In each drive of a camera turret, two ball bearings slide into a housing from one end. That end must be closed so that they cannot come out. Sizes are from the shaft's axis, heights from the housing's end face.

- The end face is 50 mm across. The outer bearing is flush with it, and its outer ring is 32 mm across.
- The inner ring, 23.8 mm across, turns with the shaft. So does a retaining ring that stands 1.25 mm proud, with ears that sweep a radius of 13.8 mm.
- Two M2.5 threads lie opposite each other at radius 20.5 mm. Their screws also hold a circuit board on posts 5 mm across.
- A quarter turn from them, at the same radius, a 4.4 mm sleeve with the motor's leads comes out.
- Thrust on the bearings: 80 N.
- 120 a year.

The opening decides this part. It must be larger than the 27.6 mm circle swept by the retaining ring's ears, yet smaller than the 32 mm outer ring. I make it 29 mm: the ears pass with 0.7 mm to spare, and a 1.5 mm lip all round holds the bearing.

The rest is a flat disc, 50 mm across to match the housing, laser-cut from 2 mm 6061-T6. Two 2.9 mm holes pass the M2.5 screws, which clamp board, posts and disc together, so the disc needs no fastening of its own. At 80 N each screw takes 40 N, which is slight for M2.5. A 4.7 mm hole lets the lead sleeve through without pinching it.

CAD program (build123d, mm):

```python
"""Bearing cap."""

import math
from build123d import *

BOND = 0.1  # bond line
PITCHES = {2.5: 0.45, 3: 0.5, 4: 0.7, 5: 0.8, 6: 1.0}
CLEAR = {2.5: 2.9, 3: 3.4, 4: 4.5, 5: 5.5, 6: 6.6}
DRIVER_BOLTS = 20.5
CAP_T = 2
LEAD_HOLE = 4.5


def rod(a, b, d):
    a, b = Vector(a), Vector(b)
    return Solid.make_cylinder(d / 2, (b - a).length, Plane(a, z_dir=b - a))


def bores(holes):
    """The solids that these holes take out; a blind thread is drilled three pitches deeper."""
    out = []
    for h in holes:
        at, way = Vector(h.at), Vector(h.along).normalized()
        out.append(rod(at - way, at + way * h.depth, h.d))
        if h.kind == "blind":
            out.append(rod(at, at + way * (h.depth + 3 * PITCHES[h.d]), h.d - PITCHES[h.d]))
    return out


def polar(radius, count=4, start=45):
    return [(radius * math.cos(a), radius * math.sin(a)) for k in range(count) for a in [math.radians(start + 360 * k / count)]]


def plate(sketch, thickness, holes=()):
    """A flat piece, even about z = 0."""
    with BuildPart() as part:
        extrude(sketch.sketch, amount=thickness / 2, both=True)
        if holes:
            add(bores(holes), mode=Mode.SUBTRACT)
    return part.part


def circles(points, d):
    with Locations(*points):
        Circle(d / 2, mode=Mode.SUBTRACT)


LIP = 14.5

with BuildSketch() as sketch:
    Circle(25)
    Circle(LIP, mode=Mode.SUBTRACT)
    circles(polar(DRIVER_BOLTS, 2, 0), CLEAR[2.5])
    circles([(0, DRIVER_BOLTS)], LEAD_HOLE + 2 * BOND)

result = plate(sketch, CAP_T)
```
